A two-link stay holds up the spread spray boom of a drone; this is its upper link. Datum is the centre of the 12 mm bar on which it swings, through a flanged polymer bush of 14 mm outside diameter and 4 mm length, flange included 1 mm. Its other joint, 240 mm away, is an M4 shoulder screw held in this link. The second link is 10 mm wide and swings in the plane beside it. In use the pair is pulled nearly straight, but this link must stop the other 3.5° before straight, so that the stay always folds the same way. The pull is 25 N at 3 g. It is exposed to spray, grit and handling. Make 200 a year, two per drone.

A pull of 25 N is little for a 10 x 3 mm strip, so handling decides the section, and the strip must not stay bent after a knock. I therefore use 7075, laser-cut from 3 mm sheet, with the holes drilled and reamed in a jig. Hard anodising guards against grit, but the bush's seat is masked to keep its fit.

The top eye is 22 mm across, which leaves 4 mm round the 14 mm seat. The 3 mm thickness matches the bush's length behind its flange.

For the stop I let the far end run on as a 15 mm wide tail with a second 4.1 mm hole. It takes an M4 cap screw whose 7 mm head meets the second link's edge. The screw stands 22 mm beyond the joint and 5 + 3.5 = 8.5 mm off that link's centre line at the stopping angle.

CAD program (build123d, mm):

```python
"""Upper stay. Its tail carries the screw on whose head the lower link stops."""

import math
from build123d import *

KNEE_X = 204
KNEE_Z = 595
LEG_LEAN = 7.5
LOW_BAR_Z = 160
HIGH_BAR_Z = 497
BOOM_RISE = {1: 9, -1: 13}
ROOT_TILT = 13
ROOT_OFFSET = 26
STAY_AT, UPPER_STAY_L, LOWER_STAY_L, STAY_W, STAY_T, STAY_EYE, STAY_TOP_EYE = 342, 240, 260, 10, 3, 15, 22
STAY_TAIL = 22
STAY_TOP_HOLE = 14
STAY_PIN_HOLE = 4.1
X = Vector(1, 0, 0)


def polar(radius, angle, z=0):
    return Vector(radius * math.cos(math.radians(angle)), radius * math.sin(math.radians(angle)), z)


def leg_x(z):
    return KNEE_X + (KNEE_Z - z) * math.tan(math.radians(LEG_LEAN))


BOOM_PIVOT = Vector(leg_x(LOW_BAR_Z), LOW_BAR_Z) + polar(ROOT_OFFSET, -ROOT_TILT)
STAY_TOP = Vector(leg_x(HIGH_BAR_Z), HIGH_BAR_Z)


def stay_angles(rise):
    """The angles of the upper and lower link above level, with the boom at that rise."""
    span = BOOM_PIVOT + polar(STAY_AT, rise) - STAY_TOP
    slope = math.degrees(math.atan2(span.Y, span.X))
    corner = lambda near, far: math.degrees(math.acos((near**2 + span.length**2 - far**2) / (2 * near * span.length)))
    return slope - corner(UPPER_STAY_L, LOWER_STAY_L), slope + corner(LOWER_STAY_L, UPPER_STAY_L)


STAY_BREAK = stay_angles(BOOM_RISE[1])[1] - stay_angles(BOOM_RISE[1])[0]
STOP_HEAD_D = 7
STAY_STOP = Vector(UPPER_STAY_L, 0) + polar(STAY_TAIL, STAY_BREAK) + polar((STAY_W + STOP_HEAD_D) / 2, STAY_BREAK - 90)


def link_outline(length, first_eye, tail=None):
    with BuildSketch() as outline:
        with Locations((length / 2, 0)):
            Rectangle(length, STAY_W)
        Circle(first_eye / 2)
        if tail:
            SlotCenterPoint((tail + X * length) / 2, tail, STAY_EYE)
        else:
            with Locations((length, 0)):
                Circle(STAY_EYE / 2)
        fillet([v for v in outline.vertices() if abs(abs(v.Y) - STAY_W / 2) < 0.01 and 0 < v.X < length], 8)
    return outline.sketch


with BuildPart() as link:
    with BuildSketch():
        add(link_outline(UPPER_STAY_L, STAY_TOP_EYE, STAY_STOP))
        Circle(STAY_TOP_HOLE / 2, mode=Mode.SUBTRACT)
        with Locations((UPPER_STAY_L, 0), STAY_STOP):
            Circle(STAY_PIN_HOLE / 2, mode=Mode.SUBTRACT)
    extrude(amount=STAY_T)

result = link.part
```
